On top of a robot's head a 1 mm cover plate lies on two pillars, and this piece holds it down on one of them and should be turned with the fingers. The pillar has an M2.5 thread 3.5 mm deep, and the plate a 2.7 mm hole over it; a magnetic compass sits less than 20 mm below, so nothing here may disturb it. Two are needed a year.

Ordinary steel is ruled out so close to a compass. Aluminium 6061-T6 is non-magnetic, cuts cleanly and takes a small thread, so knob and stud are turned from one piece of bar. The thread is masked when the knob is anodised, to keep its fit.

The M2.5 stud is 4 mm long. The plate takes 1 mm of that, so 3 mm engage and the end stays 0.5 mm off the bottom of the thread; the knob therefore clamps the plate before the stud runs out.

The grip is 13 mm across, about five times the thread, which is plenty for finger-tightening. Below it a cone narrows over 2.5 mm to a 5 mm neck. The neck presses on the plate close round the hole, and the cone lifts the grip so that fingertips get under its edge. The knob is 9 mm high, and a 3 mm radius rounds the top edge.

The model, in build123d:

```python
"""Cap knob."""

from build123d import *

M25 = 2.5
M2_CLEAR = 2.2
KNOB_D, KNOB_H, KNOB_R, KNOB_CONE, KNOB_NECK, KNOB_STUD = 13, 9, 3, 2.5, 5, 4


def outline(*corners):
    """A polygon of corners (x, y) or (x, y, radius)."""
    with BuildSketch() as shape:
        points = [c[:2] for c in corners]
        clockwise = sum((b[0] - a[0]) * (b[1] + a[1]) for a, b in zip(points, points[1:] + points[:1])) > 0
        Polygon(*(points[::-1] if clockwise else points), align=None)
        for x, y, radius in (c for c in corners if len(c) == 3):
            fillet(shape.vertices().sort_by_distance((x, y, 0))[0], radius)
    return shape.sketch


def holes(points, diameter=M2_CLEAR):
    with BuildSketch() as shape:
        with Locations(*points):
            Circle(diameter / 2)
    return shape.sketch


r = KNOB_D / 2
with BuildPart() as knob:
    extrude(holes([(0, 0)], M25), amount=-KNOB_STUD)  # M2.5
    with BuildSketch(Plane.XZ):
        add(outline((0, 0), (KNOB_NECK / 2, 0), (r, KNOB_CONE), (r, KNOB_H, KNOB_R), (0, KNOB_H)))
    revolve(axis=Axis.Z)

result = knob.part
```
